This link joins a welding robot's bend axis to its twist axis, past a 21 mm torch cable that runs along the twist axis itself. Taking x ahead of the bend axis and y sideways from the cable, the bend reducer's output faces it at y = 44 mm with a 54 mm pilot and twelve M3 threads on a 40 mm circle; the twist bearing, 95 mm outside and 15 mm wide, seats at x = 170 mm with eight M4 screws on an 83 mm circle, ahead of it turns a 102.5 mm gear, and the drive, with a 65 mm spigot that must slide 0.2 mm each way, enters from x = 154 mm on an axis 80 mm below, reaches x = 195 mm and is held by four M4 screws on a 52 mm square. A cover with a 105 mm spigot is pressed in ahead of the gear, five M4 screws hold a cover over the wires, and two hold the cable's gaiter behind the bearing. It carries 6 kg at x = 312 mm and peaks of 70 N·m, passes motor wires from a 17 mm tube, pressed in on the bend axis, to the drive, and 1,200 are made a year.

The cable needs the middle, so the link is a single arm on one side, with a ring at its end. Such a shape in a light metal, at this volume, is a sand casting: A356, then milled and bored.

The ring is 114 mm across at the front. It is bored to 105 mm for the gear, to 95 mm for the bearing and to 44 mm for the cable. Round the gear that leaves 4.5 mm of wall at the front but only 3.4 mm at the bearing's end, as the outside tapers. A 72 mm wide lobe below takes the drive in a 65.4 mm bore that is closed at the front. A 20 mm opening between the two bores lets grease through.

The arm is 18 mm thick and about 82 mm high. A channel 22 mm wide and 10 mm deep leads the wires along it. Where it turns down toward the drive, some 27 mm of full thickness is left. With 70 N·m sideways, that alone sees 70,000 / (27 × 18² / 6) = 48 MPa. The reducer's screws clamp a 6 mm web.

The model, in CadQuery:

```python
"""Wrist body. The origin is where the bend axis meets the cable's; ahead is -x here, and the near side is -y."""

import math
import cadquery as cq

METRIC = {4: (0.7, 3.3), 5: (0.8, 4.2)}  # pitch, drill
M3_CLEAR = 3.4
DRILL_POINT = 0.18  # height of a 140 degree point, in diameters


def flank(y, x=0, z=0):
    """Sketch plane (x, z), looking to the near side."""
    return cq.Plane((x, y, z), (1, 0, 0), (0, -1, 0))


def across(x, y=0, z=0):
    """Sketch plane (y, z), looking to the rear."""
    return cq.Plane((x, y, z), (0, 1, 0), (1, 0, 0))


def over(plane):
    """The same plane, looking the other way."""
    return cq.Plane(plane.origin, plane.xDir, plane.zDir * -1)


def polar(radius, angle, x=0, y=0):
    return x + radius * math.cos(math.radians(angle)), y + radius * math.sin(math.radians(angle))


def radial(radius, angle, x):
    """A plane that looks outward from the ring's round face."""
    return cq.Plane((x, *polar(radius, angle)), (1, 0, 0), (0, *polar(1, angle)))


def ring(circle, count, start=0):
    return [polar(circle / 2, start + 360 * k / count) for k in range(count)]


def outline(plane, points):
    """A closed wire through corners (x, y) or (x, y, radius)."""
    wire = cq.Workplane(plane)
    spots = [cq.Vector(p[0], p[1]) for p in points]
    for k, point in enumerate(points):
        here = spots[k]
        back = (spots[k - 1] - here).normalized()
        ahead = (spots[(k + 1) % len(spots)] - here).normalized()
        radius = point[2] if len(point) > 2 else 0
        half = math.acos(back.dot(ahead)) / 2
        leg, rise = radius / math.tan(half), radius / math.sin(half) - radius
        start = here + back * leg
        wire = wire.lineTo(start.x, start.y) if k else wire.moveTo(start.x, start.y)
        if radius:
            wire = wire.threePointArc(here + (back + ahead).normalized() * rise, here + ahead * leg)
    return wire.close()


def band(plane, circles):
    """A band laid anticlockwise round circles (x, y, radius); a negative radius is a hollow."""
    angles = []
    for a, b in zip(circles, circles[1:] + circles[:1]):
        angles.append(math.degrees(math.atan2(b[1] - a[1], b[0] - a[0]) - math.acos((a[2] - b[2]) / math.dist(a[:2], b[:2]))))
    wire = cq.Workplane(plane)
    for k, (x, y, r) in enumerate(circles):
        come, go = angles[k - 1], angles[k]
        sweep_angle = (go - come) % 360 if r > 0 else -((come - go) % 360)
        start = polar(r, come, x, y)
        wire = wire.lineTo(*start) if k else wire.moveTo(*start)
        wire = wire.threePointArc(polar(r, come + sweep_angle / 2, x, y), polar(r, go, x, y))
    return wire.close()


def tapped(plane, points, size, length, grip):
    """Tapped holes, sunk into a joint face that looks toward the heads; grip is the clamped thickness."""
    pitch, drill = METRIC[size]
    thread_depth = math.ceil(length - grip + 1.5 * pitch)
    end = math.ceil(thread_depth + 2 * pitch)
    r, core = size / 2, drill / 2
    hole = (
        cq.Workplane("XZ")
        .polyline([(0, 0.01), (r, 0.01), (r, -thread_depth), (core, -thread_depth), (core, -end), (0, -end - drill * DRILL_POINT)])
        .close()
        .revolve(360, (0, 0, 0), (0, 1, 0))
        .val()
    )
    return cq.Workplane(plane).pushPoints(points).eachpoint(lambda spot: hole.moved(spot), True)


def pin_hole(plane, size, depth):
    """A reamed blind hole, sunk into a plane."""
    return cq.Workplane(plane).workplane(offset=1).circle(size / 2).extrude(-depth - 1)


J5_LENGTH, J5_OUTPUT = 22, 54
J5_BORE = 19
J6_MODULE, J6_PINION_TEETH, J6_GEAR_TEETH = 1.25, 48, 80
J6_DROP = J6_MODULE * (J6_PINION_TEETH + J6_GEAR_TEETH) / 2
MESH_TRAVEL = 0.2
J6_BEARING_OUTER, J6_BEARING_WIDTH, J6_BEARING_PITCH = 95, 15, 66
J5_SEAT = 66
WRIST_NEAR, WRIST_FAR, WRIST_HUB, WRIST_HALF, CHANNEL_FLOOR = 28, 46, 94, 41, 38
J5_FACE = J5_SEAT - J5_LENGTH
RING, RING_TAIL, RING_FRONT, RING_REAR, J6_LOBE, J6_LOBE_CORNER, J6_LOBE_FRONT, J6_LOBE_FACE = 114, 101, -203, -162, 72, 20, -199, -154
J6_BEARING_SEAT, J6_LOBE_BORE, J6_LOBE_FLOOR = -170, 65, -196
J6_GEAR_ROOM, RING_BORE, WRIST_WELL, GREASE_WINDOW, GREASE_WINDOW_AT = 105, 44, 52, 20, -42
SMALL_CLIP_BAND = 1
J6_DRAIN = radial(RING / 2 + 1, 150, -188)
ZERO_HOLE = 4, 5
LEAD_IN = 0.5

# Blank
side, low = J6_LOBE / 2, -J6_DROP - J6_LOBE / 2
wrist = outline(
    "XZ",
    [(RING_FRONT, 0), (RING_FRONT, RING / 2), (-184, RING / 2 - 0.5, 100), (RING_REAR, RING_TAIL / 2, 3), (RING_REAR, 0)],
).revolve(360, (0, 0, 0), (1, 0, 0))

lobe = (
    outline(across(RING_REAR), [(-side, low, J6_LOBE_CORNER), (side, low, J6_LOBE_CORNER), (side, -20, 8), (-side, -20, 8)])
    .extrude(J6_LOBE_FRONT - RING_REAR)
    .faces("<X")
    .edges()
    .fillet(5)
)
adapter_pad = (
    cq.Workplane(across(RING_REAR, 0, -J6_DROP))
    .rect(J6_LOBE, J6_LOBE)
    .extrude(J6_LOBE_FACE - RING_REAR)
    .edges("|X")
    .fillet(J6_LOBE_CORNER)
)

# The arm is sketched from the far side, so its sketch has z downward
arm = (
    band(
        over(flank(WRIST_NEAR)),
        [(0, 0, WRIST_HUB / 2), (-70, WRIST_HALF + 100, -100), (-168, WRIST_HALF - 6, 6), (-168, 9 - WRIST_HALF, 6), (-70, -WRIST_HALF - 100, -100)],
    )
    .extrude(WRIST_FAR - WRIST_NEAR, taper=2)
    .faces(">Y")
    .edges()
    .fillet(3)
)

# Cast boss: it widens by 2 degrees behind its top
drain_boss = cq.Solid.makeCone(8 + 5 * math.tan(math.radians(2)), 8, 5, J6_DRAIN.toWorldCoords((0, 0, -5)), J6_DRAIN.zDir)

wrist = wrist.union(lobe).union(adapter_pad).union(arm).union(cq.Workplane(obj=drain_boss))

# Gear room, bearing seat, relief for the inner ring, and the ring's bore
bearing_front = J6_BEARING_SEAT - J6_BEARING_WIDTH
ring_bores = (
    cq.Workplane("XY")
    .polyline([
        (RING_FRONT, 0),
        (RING_FRONT, J6_GEAR_ROOM / 2 + LEAD_IN),
        (RING_FRONT + LEAD_IN, J6_GEAR_ROOM / 2),
        (bearing_front, J6_GEAR_ROOM / 2),
        (bearing_front, J6_BEARING_OUTER / 2 + LEAD_IN),
        (bearing_front + LEAD_IN, J6_BEARING_OUTER / 2),
        (J6_BEARING_SEAT, J6_BEARING_OUTER / 2),
        (J6_BEARING_SEAT, J6_BEARING_PITCH / 2 + 2),
        (J6_BEARING_SEAT + 1, J6_BEARING_PITCH / 2 + 2),
        (J6_BEARING_SEAT + 1, RING_BORE / 2),
        (RING_REAR, RING_BORE / 2),
        (RING_REAR, 0),
    ])
    .close()
    .revolve(360, (0, 0, 0), (1, 0, 0))
)
lobe_bore = (
    cq.Workplane(across(J6_LOBE_FLOOR, 0, -J6_DROP))
    .circle(J6_LOBE_BORE / 2 + MESH_TRAVEL)
    .extrude(J6_LOBE_FACE - J6_LOBE_FLOOR)
)
# it takes away the web between the two bores
grease_window = (
    cq.Workplane(across(RING_FRONT, 0, GREASE_WINDOW_AT))
    .circle(GREASE_WINDOW / 2)
    .extrude(J6_BEARING_SEAT - RING_FRONT)
)
wrist = wrist.cut(ring_bores).cut(lobe_bore).cut(grease_window)

# Seat of the J5 output, its cable hole and the well
hub_bores = (
    cq.Workplane("XY")
    .polyline([
        (0, WRIST_FAR),
        (J5_OUTPUT / 2 + LEAD_IN, WRIST_FAR),
        (J5_OUTPUT / 2, WRIST_FAR - LEAD_IN),
        (J5_OUTPUT / 2, J5_FACE),
        (J5_BORE / 2 - 1, J5_FACE),
        (J5_BORE / 2 - 1, CHANNEL_FLOOR),
        (WRIST_WELL / 2, CHANNEL_FLOOR),
        (WRIST_WELL / 2, WRIST_NEAR),
        (0, WRIST_NEAR),
    ])
    .close()
    .revolve(360, (0, 0, 0), (0, 1, 0))
)
# The wire channel in the wrist's arm, as (x, z)
channel = outline(
    flank(CHANNEL_FLOOR),
    [(0, -11, 9), (0, 11, 9), (-146, 11, 16), (-146, -56, 9), (-124, -56, 9), (-124, -11, 10)],
).extrude(CHANNEL_FLOOR - WRIST_NEAR)
output_screws = (
    cq.Workplane(flank(J5_FACE))
    .pushPoints(ring(40, 12, 15))
    .circle(M3_CLEAR / 2)
    .extrude(J5_FACE - CHANNEL_FLOOR)
)
wrist = wrist.cut(hub_bores).cut(channel).cut(output_screws)

# Tapped holes: J6 bearing, J6 adapter, wrist cover, wrist clip, gaiter, J6 inlet, J6 drain
for screws in (
    tapped(over(across(J6_BEARING_SEAT)), ring(83, 8, 22.5), 4, 18, 10.5),
    tapped(across(J6_LOBE_FACE, 0, -J6_DROP), [(-26, -26), (26, -26), (26, 26), (-26, 26)], 4, 12, 3.5),
    tapped(flank(WRIST_NEAR), [(37, 0), (-47, 33), (-47, -33), (-110, 33), (-110, -33)], 4, 8, 1.5),
    tapped(flank(CHANNEL_FLOOR), [(-62, -5)], 4, 6, SMALL_CLIP_BAND),
    tapped(across(RING_REAR), [polar(41.5, 135), polar(41.5, 225)], 4, 10, 3),
    tapped(flank(-J6_LOBE / 2), [(-180, -54)], 5, 14, 0),
    tapped(J6_DRAIN, [(0, 0)], 5, 4, 0),
):
    wrist = wrist.cut(screws)

WRIST_ZEROS = [
    cq.Plane((0, CHANNEL_FLOOR - 2, WRIST_HUB / 2 - 0.3), (1, 0, 0), (0, 0, 1)),
    radial(RING / 2 - 2, 212, -181),
]
for plane in WRIST_ZEROS:
    wrist = wrist.cut(pin_hole(plane, *ZERO_HOLE))

result = wrist
```
